Background: spring tongs lift gherkins out of brine. Each of their two arms ends in a gripping piece, which is the part to design.

Datum: the arm's lower end and its axis.
- The arm is round spring-temper wire, 2.6 mm in diameter. The joint must not need heat that softens it.
- The arms are 39 mm apart at rest, and the gripping tips must leave at least 25 mm between them: reach inward 7 mm at most.
- Below the wire's end there is room for 33 mm.
- Gherkins are 10 to 25 mm thick, wet and smooth. The grip is about 2 N, which may fall on one point.
- Vinegar and salt; the tongs often hang wet.
- Ornamental, to match silver-plated ware.
- 3,000 a year, two per set.

A smooth wet gherkin rolls out of a single point, so each arm gets a bird's foot with three spread toes. The form is too free for machining. It is investment cast in phosphor bronze and soft soldered on, then plated with nickel and silver.

The ferrule is 6 mm across and 11 mm long. Its socket is drilled after casting, 2.7 mm wide and 7.5 mm deep, nearly three wire diameters. That holds the claw straight while the solder sets. Fourteen flutes decorate the outside and leave about 1.4 mm of wall.

A flattened palm widens into the toes, which span about 13 mm and end 28.8 mm below the wire's end. They curl in 5.5 mm, leaving 28 mm between opposing claws. Ridges across each toe add to the look of a foot.

The toes are about 2.5 to 3.2 mm thick between the ridges. With all 2 N on one tip, 18 mm from the toe's root, the stress is 36 / 2.16 = 17 MPa. Tips are rounded to 1.3 mm radius. The plating will wear there first.

The model, in FreeCAD:

```python
"""Claw. z = 0 is the ferrule's mouth, 7.5 mm above the wire's lower end; +Y points inward, to the other arm."""

from math import radians, tan
import FreeCAD as App
import Part
from FreeCAD import Vector

SOLDER = 0.1  # play on diameter in every soldered socket
SOCKET_DEPTH = 7.5  # how far the wire goes in
WIRE_D = 2.6
FERRULE_R, FERRULE_L, FERRULE_REEDS, FLUTE_R, FLUTE_Z, GROOVE_Z = 3.0, 11.0, 14, 0.45, (-2, -8.5), -9.3
PALM = [(-10, 2.6, 2.6), (-15, 2.4, 2.2), (-19, 3.1, 2.0), (-23.5, 4.2, 1.2)]  # height, half width, half thickness
TOE = [(0.8, 0, -17), (3, 0, -22.5), (5, 1, -29), (3.9, 4.2, -35)]  # the outer toe's middle line
TOE_R, TIP_R = (1.4, 1.6, 1.6, 1.6, 1.5, 1.2), 1.3
SCALES, SCALE_R, SCALE_W = [0.3 + 0.06 * k for k in range(6)], 1.75, 0.6  # ridges across each toe


def socket(d):
    """A drilled hole with its point, from z = 0 downward."""
    r = (d + SOLDER) / 2
    profile = Part.makePolygon([
        Vector(0, 0, 0),
        Vector(0, 0, -SOCKET_DEPTH - r * tan(radians(31))),
        Vector(r, 0, -SOCKET_DEPTH),
        Vector(r, 0, 0),
        Vector(0, 0, 0),
    ])
    return Part.Face(profile).revolve(Vector(0, 0, 0), Vector(0, 0, 1), 360)


def toe_line(splay):
    line = Part.BSplineCurve()
    line.interpolate([Vector(splay * x, y, z) for x, y, z in TOE])
    return line


def toe(splay):
    line = toe_line(splay)
    length = line.length()
    # seams face the neighbouring toe, where the palm hides them
    seam = Vector(-1 if splay >= 0 else 1, 0, 0)

    def across(share):
        point, along = line.getD1(line.parameterAtDistance(share * length, line.FirstParameter))
        return App.Placement(point, App.Rotation(seam, Vector(0, 1, 0), along, "ZXY"))

    sections = []
    for k, r in enumerate(TOE_R):
        section = Part.Wire(Part.makeCircle(r))
        section.Placement = across(k / (len(TOE_R) - 1))
        sections.append(section)
    digit = Part.makeLoft(sections, True, False, False, 8)
    digit = digit.fuse(Part.makeSphere(TIP_R, across(1).Base))
    for share in SCALES:
        scale = Part.makeCylinder(SCALE_R, SCALE_W, Vector(0, 0, -SCALE_W / 2))
        scale.Placement = across(share)
        digit = digit.fuse(scale)
    return digit


drilled = True

claw = Part.makeCylinder(FERRULE_R, FERRULE_L, Vector(0, 0, -FERRULE_L))
claw = claw.makeFillet(0.6, [e for e in claw.Edges if isinstance(e.Curve, Part.Circle)])
flute = Part.makeCylinder(FLUTE_R, FLUTE_Z[0] - FLUTE_Z[1], Vector(FERRULE_R + 0.25, 0, FLUTE_Z[1]))
flutes = [
    flute.rotated(Vector(0, 0, 0), Vector(0, 0, 1), 90 + k * 360 / FERRULE_REEDS)
    for k in range(FERRULE_REEDS)
]
groove = Part.makeTorus(FERRULE_R + 0.1, 0.4, Vector(0, 0, GROOVE_Z))
claw = claw.cut(flutes).cut(groove)

palm = [
    Part.Wire(Part.Ellipse(Vector(0, 0, z), half_w, half_t).toShape())
    for z, half_w, half_t in PALM
]
claw = claw.fuse(Part.makeLoft(palm, True, False, False, 8))
for splay in (-1, 0, 1):
    claw = claw.fuse(toe(splay))
if drilled:
    claw = claw.cut(socket(WIRE_D))

result = claw
Part.show(result)
```
